- Middle section of a micro servo's case, 20 × 8 mm in plan, seams at z = 0 and 8.1. Datum: centre of the lower seam, x toward the output.
- The top case and bottom cover have rooms 7.2 wide, with round ends centred at x = ±6. The circuit board's top lies at z = -0.4.
- Motor at x = -6, from below: Ø7, front face at z = 6.3, boss Ø2.48 × 0.8, pinion Ø1.94 passing up.
- Gear pins at x = -2.7 and 1.35, with knurled feet for Ø0.8 and Ø1.0 holes, standing up into the top case.
- First wheel: Ø5.2 on the first pin, z = 7.55 to 8.05. The next wheel passes over it.
- Bearing 1.5 × 5 × 2 at x = 5.7, top at z = 8.1, up to 50 N.
- Potentiometer Ø6.5 under it, face at z = 5.8, with a pilot Ø3.96 × 0.2 on the bearing's axis and a peg Ø0.96 × 0.6 at (2.2, 1.4).
- The lead's grommet, 3.6 wide, rises to the lower seam from x = 9.1 to the case's end. The motor's wires are soldered to the board at (-1.2, ±2.65).
- Four M1 screws pass at (±9.15, ±3.15).
- Gears bind if centres close by 0.027.
- 10,000 a year.

The gear centres decide how this piece is made. It is milled from 6061-T6, with both pin holes, the bearing seat and the motor's pilot hole cut from above in one set-up. Both pin holes and the pilot have a position zone of Ø0.02, measured from the bearing seat. Each then strays by 0.01 at most, and two neighbours close by 0.02 at most. With twice that zone they could close by 0.04, and gears bind at 0.027. The motor's boss has another 0.01 of play a side in its pilot, which could bring the first mesh to 0.03, so the motor is held away from the first pin while its glue sets.

The motor's bore comes from below in a second set-up. It is 7.15 wide, so the can lies free in 0.075 of glue and only the 2.5 pilot centres it. That leaves walls of 0.42 beside the motor; beside the potentiometer's bay they are 0.4.

A well 0.7 deep sinks the first wheel below the deck, so the next one clears it. The bearing rests on a 0.3 shoulder with a Ø4 opening, which touches only the outer ring.

Two collars on the deck fit the top case with 0.03 of play a side. The one at the motor end is 2 high, so it guides the top case before the pins reach their holes. A short tongue and lip locate the cover below.

The model, in FreeCAD:

```python
"""Middle case. Origin: the middle of the lower seam. The upper seam is the gear deck."""

import math

import FreeCAD as App
import Part
from FreeCAD import Vector

LENGTH, WIDTH, CORNER_R = 20, 8, 0.5
BOTTOM_H = 5.3
MIDDLE_H = 8.1
OUTPUT_X = 5.7
SCREW_X, SCREW_Y = 9.15, 3.15
SCREW_CLEAR = 1.1
WALL = 0.4
SPIGOT_H, SPIGOT_PLAY = 0.4, 0.03             # play a side
LEAD_IN, BREAK = 0.3, 0.1
FINE_LEAD_IN = 0.15                           # on both halves of a fit whose walls or pins have no room for more
COLLAR_X, TALL_COLLAR_H, LOW_COLLAR_H = 4.5, 2, 0.5  # the tall one guides the top case before the pins reach it
WELL_R, WELL_DEPTH = 2.9, 0.7                 # sunk in the deck for the first mesh
BAY_X0, BAY_X1, BAY_R = -2, 9.05, 1.6         # room for the potentiometer and the board's parts
DECK_T = 2.3
TONGUE_X0, TONGUE_X1, LIP_HALF, CHANNEL_W = -3.8, BAY_X0, 2.8, 3.7  # the tongue ends clear of the motor wires' solder joints
ROOM_R = WIDTH / 2 - WALL
SPIGOT_R = ROOM_R - SPIGOT_PLAY
ROOM_X = LENGTH / 2 - WIDTH / 2               # centres of the room's round ends
MESHES = [                                    # module, pinion, wheel; from the motor to the second pin
    (0.15, 10, 34),
    (0.15, 11, 43),
]


def centre_distance(module, pinion, wheel):
    return module * (pinion + wheel) / 2


MOTOR_X = -ROOM_X
PIN_1_X = MOTOR_X + centre_distance(*MESHES[0])
PIN_2_X = PIN_1_X + centre_distance(*MESHES[1])
PIN_1_D = 0.8
PIN_2_D = 1
PIN_1_GRIP, PIN_2_GRIP = 0.8, 1.5             # their knurled ends are pressed into the deck
END_PLAY = 0.1
LOWER_BEARING = (1.5, 5, 2)
LOWER_RELIEF_D = 4
SEAT_PRESS = 0.01                             # on the outer rings
MOTOR_D = 7
MOTOR_BOSS_D = 2.5
MOTOR_Z = 11.6
MOTOR_BORE = MOTOR_D + 0.15                   # pilot and front face locate the motor; the can lies free in its glue
POT_PEG_X = 2.2
POT_PEG_Y = 1.4
POT_PEG_H = 0.6
POT_PEG_HOLE = 1.15                           # the peg only clocks the potentiometer
MIDDLE_Z = BOTTOM_H
TOP_Z = MIDDLE_Z + MIDDLE_H
DECK_Z = TOP_Z
WELL_Z = DECK_Z - WELL_DEPTH
POT_Z = DECK_Z - DECK_T                       # the face that bears on the deck
SCREWS = [(x, y) for x in (-SCREW_X, SCREW_X) for y in (-SCREW_Y, SCREW_Y)]
UP = Vector(0, 0, 1)
DOWN = Vector(0, 0, -1)


def prism(curves, height):
    wire = Part.Wire([curve.toShape() for curve in curves])
    return Part.Face(wire).extrude(Vector(0, 0, height))


def round_ended(x0, x1, half, corner, z, height):
    """From x0, where it has two rounded corners, to a half circle that ends at x1."""
    xc, yc, xe = x0 + corner, half - corner, x1 - half
    d = corner * math.sqrt(0.5)
    return prism([
        Part.LineSegment(Vector(xc, -half, z), Vector(xe, -half, z)),
        Part.Arc(Vector(xe, -half, z), Vector(x1, 0, z), Vector(xe, half, z)),
        Part.LineSegment(Vector(xe, half, z), Vector(xc, half, z)),
        Part.Arc(Vector(xc, half, z), Vector(xc - d, yc + d, z), Vector(x0, yc, z)),
        Part.LineSegment(Vector(x0, yc, z), Vector(x0, -yc, z)),
        Part.Arc(Vector(x0, -yc, z), Vector(xc - d, -yc - d, z), Vector(xc, -half, z)),
    ], height)


def slot(x0, x1, r, z, height):
    """Its round ends are centred on x0 and x1."""
    return prism([
        Part.LineSegment(Vector(x0, -r, z), Vector(x1, -r, z)),
        Part.Arc(Vector(x1, -r, z), Vector(x1 + r, 0, z), Vector(x1, r, z)),
        Part.LineSegment(Vector(x1, r, z), Vector(x0, r, z)),
        Part.Arc(Vector(x0, r, z), Vector(x0 - r, 0, z), Vector(x0, -r, z)),
    ], height)


def mouth(diameter, lead_in, point, direction):
    """The lead-in of a bore: UP for one that runs up from here, DOWN for one that runs down."""
    return Part.makeCone(diameter / 2 + lead_in, diameter / 2, lead_in, point, direction)


def spigot(z, height, lead_in, x0, x1, half=WIDTH / 2):
    """What enters the next case's room, from x0 to x1 and within half of the middle. It stands on z, or hangs from it."""
    body = slot(-ROOM_X, ROOM_X, SPIGOT_R, min(z, z + height), abs(height))
    end_edges = [e for e in body.Edges if abs(e.CenterOfMass.z - (z + height)) < 1e-5]
    body = body.makeChamfer(lead_in, end_edges)
    return body.common(Part.makeBox(x1 - x0, 2 * half, 4 * abs(height), Vector(x0, -half, z - 2 * abs(height))))


bay = round_ended(BAY_X0, BAY_X1, ROOM_R, BAY_R, -SPIGOT_H, SPIGOT_H + POT_Z - MIDDLE_Z)
collars = [spigot(MIDDLE_H, TALL_COLLAR_H, LEAD_IN, -LENGTH / 2, -COLLAR_X), spigot(MIDDLE_H, LOW_COLLAR_H, LEAD_IN, COLLAR_X, LENGTH / 2)]
tongue, lip = spigot(0, -SPIGOT_H, FINE_LEAD_IN, TONGUE_X0, TONGUE_X1), spigot(0, -SPIGOT_H, FINE_LEAD_IN, ROOM_X, LENGTH / 2, LIP_HALF)
seat_d = LOWER_BEARING[1] - SEAT_PRESS

part = Part.makeBox(LENGTH, WIDTH, MIDDLE_H, Vector(-LENGTH / 2, -WIDTH / 2, 0))
part = part.makeFillet(CORNER_R, [e for e in part.Edges if e.BoundBox.ZLength > MIDDLE_H / 2])

# A collar at each end of the deck locates the top case
part = part.multiFuse(collars).removeSplitter()
part = part.cut(slot(-ROOM_X, ROOM_X, WELL_R, MIDDLE_H, TALL_COLLAR_H)).removeSplitter()

# A tongue and a lip locate the bottom cover; the board lies against them, and a channel parts them for motor and grommet
part = part.multiFuse([tongue, lip]).removeSplitter()
part = part.cut(Part.makeBox(LENGTH, CHANNEL_W, SPIGOT_H, Vector(-LENGTH / 2, -CHANNEL_W / 2, -SPIGOT_H))).removeSplitter()

cuts = [bay]
point = Vector(MOTOR_X, 0, -SPIGOT_H)
cuts.append(Part.makeCylinder(MOTOR_BORE / 2, SPIGOT_H + MOTOR_Z - MIDDLE_Z, point, UP))
cuts.append(mouth(MOTOR_BORE, SPIGOT_H + FINE_LEAD_IN, point, UP))
point = Vector(MOTOR_X, 0, MOTOR_Z - MIDDLE_Z)
cuts.append(Part.makeCylinder(MOTOR_BOSS_D / 2, DECK_Z - MOTOR_Z, point, UP))
cuts.append(mouth(MOTOR_BOSS_D, LEAD_IN, point, UP))
point = Vector(POT_PEG_X, POT_PEG_Y, POT_Z - MIDDLE_Z)
cuts.append(Part.makeCylinder(POT_PEG_HOLE / 2, POT_PEG_H + END_PLAY, point, UP))
cuts.append(mouth(POT_PEG_HOLE, FINE_LEAD_IN, point, UP))

# Seats in the deck. The pin holes and the motor's pilot have a position zone of 0.02 from the bearing's seat
cuts.append(slot(MOTOR_X, PIN_1_X, WELL_R, MIDDLE_H - WELL_DEPTH, WELL_DEPTH))
for x, d, z, grip in ((PIN_1_X, PIN_1_D, WELL_Z, PIN_1_GRIP), (PIN_2_X, PIN_2_D, DECK_Z, PIN_2_GRIP)):
    point = Vector(x, 0, z - MIDDLE_Z)
    cuts.append(Part.makeCylinder(d / 2, grip, point, DOWN))
    cuts.append(mouth(d, BREAK, point, DOWN))
point = Vector(OUTPUT_X, 0, MIDDLE_H)
cuts.append(Part.makeCylinder(LOWER_RELIEF_D / 2, DECK_T, point, DOWN))
cuts.append(Part.makeCylinder(seat_d / 2, LOWER_BEARING[2], point, DOWN))
cuts.append(mouth(seat_d, LEAD_IN, point, DOWN))
for x, y in SCREWS:
    cuts.append(Part.makeCylinder(SCREW_CLEAR / 2, MIDDLE_H + 2, Vector(x, y, -1), UP))

for tool in cuts:
    part = part.cut(tool)

result = part.removeSplitter()
Part.show(result)
```
